A small greased pinion in a servo's reduction train turns on a fixed, hardened 3 mm m6 pin and takes about 0.7 N·m at stall, at up to 730 rpm unloaded. From its lower face (z = 0), where a shim carries it, a wheel with a hub 2.5 mm thick must sit fast on it at z = 0 to 2.5. Higher up, from z = 3.7 to 7.0, it drives a wheel of 44 teeth, module 0.5, 20°, shifted -0.4, at 14.0 mm centres and 44:12. A bush flange lies at z = 7.1. Yearly need: 3,000.

Twelve teeth of module 0.5 give the ratio. A shift of +0.4 thickens their roots and matches the wheel's -0.4, so the centres stay at 14.0 mm.

The same teeth also drive the pinion from its own wheel. They are hobbed over the whole 7.0 mm, and for the first 2.5 mm their tips are turned down from 7.4 to 6.5 mm. This makes a spline with a shoulder, and torque does not depend on friction alone. A 0.3 mm chamfer leads it into the wheel.

The mesh force is about 225 N, and the bore slides on a hard pin, so the part is 16MnCr5, case-hardened and ground in the bore. At the tooth roots there is still 1.06 mm of steel round the pin.

I grind the bore to 3.025 mm. Pressing the wheel on closes it to about 3.015 mm, which still runs freely on an m6 pin. The length leaves 0.1 mm of end play under the bush.

CAD program (CadQuery, mm):

```python
"""Second pinion."""

from math import acos, cos, hypot, pi, radians, sin, tan
import cadquery as cq


class Teeth:
    def __init__(self, module, count, shift, thinning):
        self.module = module
        self.count = count
        self.shift = shift
        self.thinning = thinning


LEAD_IN = 0.3
EDGE_BREAK = 0.15
PRESSURE_ANGLE, SHIFT = 20, 0.4
PINION_2 = Teeth(0.5, 12, SHIFT, 0.02)
PINION_2_BORE = 3.025
BELL_ROOF_Z = 40.7
BELL_TOP_Z = 43.2
SPIGOT_2_D = 6.5
GEARS_TOP_Z = 47.7


def polar(r, angle):
    return r * cos(angle), r * sin(angle)


def tip_d(teeth):
    return teeth.module * (teeth.count + 2 + 2 * teeth.shift)


def root_d(teeth):
    return teeth.module * (teeth.count - 2.5 + 2 * teeth.shift)


def half_tooth(teeth, r):
    """Half the angle that a tooth spans at radius r."""
    m, z, x, alpha = teeth.module, teeth.count, teeth.shift, radians(PRESSURE_ANGLE)
    roll = acos(min(m * z / 2 * cos(alpha) / r, 1))
    return (m * (pi / 2 + 2 * x * tan(alpha)) - teeth.thinning) / (m * z) + tan(alpha) - alpha - (tan(roll) - roll)


def gear_sketch(teeth):
    """Involute teeth with round roots; one tooth points along +x."""
    m, z, alpha = teeth.module, teeth.count, radians(PRESSURE_ANGLE)
    tip, root, pitch = tip_d(teeth) / 2, root_d(teeth) / 2, m * z / 2
    foot = hypot(pitch * cos(alpha), max(pitch * sin(alpha) - m * (1 - teeth.shift) / sin(alpha), 0))
    radii = [foot + (tip - foot) * (k / 5) ** 1.5 for k in range(6)]
    gear = cq.Workplane("XY").moveTo(*polar(foot, -half_tooth(teeth, foot)))
    for k in range(z):
        mid, following = 2 * pi * k / z, 2 * pi * (k + 1) / z
        rise = [polar(r, mid - half_tooth(teeth, r)) for r in radii]
        fall = [polar(r, mid + half_tooth(teeth, r)) for r in radii[::-1]]
        gear = (
            gear.spline(rise[1:], includeCurrent=True)
            .threePointArc(polar(tip, mid), fall[0])
            .spline(fall[1:], includeCurrent=True)
            .threePointArc(polar(root, (mid + following) / 2), polar(foot, following - half_tooth(teeth, foot)))
        )
    return gear.close()


teeth = PINION_2
length = GEARS_TOP_Z - BELL_ROOF_Z
bore = PINION_2_BORE
spigot_d = SPIGOT_2_D
spigot_l = BELL_TOP_Z - BELL_ROOF_Z

around_spigot = (
    cq.Workplane("XZ")
    .polyline([
        (spigot_d / 2 - LEAD_IN, 0),
        (tip_d(teeth), 0),
        (tip_d(teeth), spigot_l),
        (spigot_d / 2, spigot_l),
        (spigot_d / 2, LEAD_IN),
    ])
    .close()
    .revolve(360, (0, 0, 0), (0, 1, 0))
)

result = (
    gear_sketch(teeth)
    .extrude(length)
    .cut(around_spigot)
    .faces("<Z")
    .workplane(origin=(0, 0, 0))
    .cskHole(bore, bore + 2 * EDGE_BREAK, 90)
)
```
